Sand must stay out of the rear ends of a digging robot's two boom tubes, and hands should not meet the cut metal there.

- Tube: 25 mm wide and 50 mm high outside, with 2 mm walls and a square-cut end. The end is the datum.
- A 20 × 20 mm slotted rail lies along the tube's top, in its middle. It starts 5 mm in from the datum, and its end is to be covered too.
- A 20.5 mm pivot hole crosses the tube, centred 25 mm from the datum. It must stay free.
- The cover carries no load, but must stay on while the boom shakes. The tube gets no extra holes for it.
- Two a year.

With no holes allowed, the cap is held by a plug that is set in the tube with neutral-cure silicone. The plug is 20 × 45 mm in a 21 × 46 mm bore, which gives 0.5 mm of play all round. It is a hollow ring with 1.5 mm walls, which saves powder, and a 0.5 mm chamfer starts it. It reaches 12 mm in. The pivot hole begins at 14.75 mm, so 2.75 mm stay free.

A press can't be relied on here. Sintered PA12 comes out within about 0.3 mm, and the tube's bore varies by tenths too, so a plug 0.08 mm oversize may sit loose or not go in at all. Under the step it would also leave only 1.96 mm for the tube's 2 mm wall. The smaller plug leaves 2.5 mm there. Even when it comes out 0.3 mm too big, 0.7 mm is left for the bore's own error. The silicone fills the gap, holds the cap and keeps the sand out. It is spread on the plug and not in the tube, so that the surplus is wiped off at the tube's end and not pushed into the pivot hole. Until the silicone has set, the cap is taped flush with the tube's sides, so that no cut edge stands out.

Outside, the cap is 4 mm thick over the tube's end. Above the tube it thickens to 9 mm, which fills the 5 mm step to the rail. It ends 22 mm above the tube, 2 mm over the rail's top, and its upper side edges are rounded to 3 mm for the hand.

The step and the hollow plug suit PA12 sintered from powder. Two pieces a year would never pay for a mould.

The part in CadQuery (millimetres):

```python
"""Boom end cap."""

import cadquery as cq

END_PLUG_PLAY = 0.5  # all round, filled with silicone: the print and the tube's bore both vary by tenths
LEAD_IN = 0.5
TUBE_W = 25
TUBE_H = 50
TUBE_WALL = 2
BOOM_U = (-25, 715)
GUIDE_RAIL_U = (-20, 680)
END_CAP_T, END_CAP_TOP, END_PLUG_L = 4, 47, 12


def make_boom_end_cap():
    """Plugs the boom tube, and covers the end of the guide rail. The origin is on the pivot hole's axis, in the tube's middle; the tube's end, the datum, is at y = -25."""
    walls, rear = 2 * (TUBE_WALL + END_PLUG_PLAY), BOOM_U[0]
    side = [(rear - END_CAP_T, -TUBE_H / 2), (rear, -TUBE_H / 2), (rear, TUBE_H / 2), (GUIDE_RAIL_U[0], TUBE_H / 2), (GUIDE_RAIL_U[0], END_CAP_TOP), (rear - END_CAP_T, END_CAP_TOP)]
    cap = (
        cq.Workplane("YZ")
        .polyline(side).close()
        .extrude(TUBE_W / 2, both=True)
        .edges("|Y and >Z").fillet(3)
    )
    bore = (
        cq.Workplane("XZ", origin=(0, rear, 0))
        .rect(TUBE_W - walls - 2 * 1.5, TUBE_H - walls - 2 * 1.5)
        .extrude(-END_PLUG_L)
        .edges("|Y").fillet(2 - 1.5)
    )
    plug = (
        cq.Workplane("XZ", origin=(0, rear, 0))
        .rect(TUBE_W - walls, TUBE_H - walls)
        .extrude(-END_PLUG_L)
        .edges("|Y").fillet(2)
        .faces(">Y").chamfer(LEAD_IN)
        .cut(bore)
    )
    return cap.union(plug)


result = make_boom_end_cap()
```
